In a countertop rice machine, two bare NEMA 17 steppers (42 mm square, 48 mm long, with a 22 mm centring boss and four M3 threads on a 31 mm square) must each be held with the shaft level, 64 mm above the metal plate underneath. Taking the motor's front face and shaft line as datum, that plate has openings for M3 screws from below, 12 mm to either side and 12 and 28 mm behind the face. One motor's shaft is a screw that thrusts with up to 130 N along its axis, the other's is pulled sideways by a belt with about 62 N, and 1600 of these supports are needed a year for a dry space in a humid kitchen.

The thrust decides the thickness. It acts 64 mm up, so it bends upright and foot alike with some 130 × 62.5 = 8,100 N mm. The piece is 43 mm wide and 3 mm thick, and weakest across two screw holes in the foot, where 55.5 mm³ are left. That gives 146 MPa; 304 stainless bears it and needs no paint in damp air.

One laser-cut blank with one bend makes the whole piece. The foot turns back under the motor, where the plate's screws are, and leaves 40 mm free below the motor's body. I tap the four M3 holes straight into the foot, since 3 mm gives six threads and the screws come from below.

The upright is 85.5 mm high and just covers the motor's face. Its 22.3 mm hole centres the boss, and four 3.4 mm holes take the motor's screws. The belt pulls in the plane of the upright, where it is stiff, so no gusset is needed.

The model, in CadQuery:

```python
"""Stepper bracket."""

import cadquery as cq

PLATE = 3

NEMA_BOLTS = [(u, v) for u in (-15.5, 15.5) for v in (-15.5, 15.5)]  # NEMA 17
STEPPER_H = 64
BRACKET_SCREWS = [(x, y) for x in (-12, 12) for y in (-28, -12)]


def bracket(height, pilot, bolts, d):
    top = height + 21.5
    return (
        # bent sheet, inside radius PLATE
        cq.Workplane("YZ")
        .moveTo(-34, 0)
        .lineTo(-PLATE, 0)
        .tangentArcPoint((PLATE, 2 * PLATE), relative=False)
        .lineTo(PLATE, top)
        .lineTo(0, top)
        .lineTo(0, 2 * PLATE)
        .tangentArcPoint((-PLATE, PLATE), relative=False)
        .lineTo(-34, PLATE)
        .close()
        .extrude(21.5, both=True)
        # motor pilot and bolts
        .copyWorkplane(cq.Workplane("XZ", origin=(0, 0, height)))
        .pushPoints([(0, 0)])
        .hole(pilot)
        .pushPoints(bolts)
        .hole(d)
        # bracket screws
        .copyWorkplane(cq.Workplane("XY", origin=(0, 0, PLATE)))
        .pushPoints(BRACKET_SCREWS)
        .hole(3)
    )


def make_stepper_bracket():
    return bracket(STEPPER_H, 22.3, NEMA_BOLTS, 3.4)


result = make_stepper_bracket()
```
